A meter's pulse output leaves through two small screw terminals, 27 V and 27 mA each. We need the metal body, 100,000 a year.

It stands on a moulded seat in a slot 4.4 mm wide and 13.2 mm long, closed at the outer end by the case wall. One long side wall ends 3.6 mm above the seat; the other rises past the body. Over the slot's inner 4 mm a rib of the front case comes down to 7.2 mm above the seat and keeps the body from lifting. The customer's 1.5 mm² wire, bare end about 1.6 mm across, comes through the case wall along the slot, with its axis 2.6 mm above the seat.

An M2 x 6 screw clamps it from above. Its axis is 4 mm in from the case wall's inner face, and its head may rise to 12 mm above the seat. A thin internal lead, 0.14 mm², has to be joined to the body permanently, reached from the side before the body goes in. It leaves over the low side wall. Indoors, up to 55 °C.

Free-cutting brass suits a small drilled and tapped body. It is sawn from drawn bar, drilled, tapped and tinned, so there is no form tool to pay for.

The block is 4 mm wide, 12.5 mm long and 7 mm high, which fills the slot with a little play and cannot turn in it. The wire's bore is 2.4 mm across and leaves 0.8 mm of wall at each side. It is 8 mm deep and blind, so the wire stops past the screw.

The screw's thread runs from the top into the bore. That is 3.2 mm of brass, or eight turns of M2.

The internal lead is put through a 1 mm cross hole, 3 mm behind the screw, from the side of the low wall, and soldered. Its end and the solder must be flush with the body on the far side, where the high wall is only 0.2 mm away. The hole lies above the bore with 1.2 mm of metal between, so solder does not run into the wire's place. The tin helps the solder to wet.

The part in CadQuery (millimetres):

```python
"""Pulse terminal, placed as in the meter: the seat is at z = 26, the case wall's inner face at y = 42."""

import cadquery as cq

PORT_Y = 38
PORT_Z = 28.6
BLOCK_W, BLOCK_L, BLOCK_H, BLOCK_Y, BLOCK_Z = 4, 12.5, 7, 35.3, 26
BLOCK_BORE, BLOCK_BORE_L, EYE_D, EYE_Y, EYE_Z = 2.4, 8, 1, 35, 31.5
BLOCK_SCREW_D = 2

block = cq.Workplane("XY", origin=(0, BLOCK_Y, BLOCK_Z)).box(
    BLOCK_W, BLOCK_L, BLOCK_H, centered=(True, True, False)
)
bore = (
    cq.Workplane("XZ", origin=(0, BLOCK_Y + BLOCK_L / 2, PORT_Z))
    .circle(BLOCK_BORE / 2)
    .extrude(BLOCK_BORE_L)
)
screw = (
    cq.Workplane("XY", origin=(0, PORT_Y, PORT_Z))
    .circle(BLOCK_SCREW_D / 2)
    .extrude(BLOCK_Z + BLOCK_H - PORT_Z)
)
# The lead is put through this eye and soldered, flush on the far side
eye = (
    cq.Workplane("YZ", origin=(0, EYE_Y, EYE_Z))
    .circle(EYE_D / 2)
    .extrude(BLOCK_W / 2, both=True)
)

result = block.cut(bore).cut(screw).cut(eye)
```
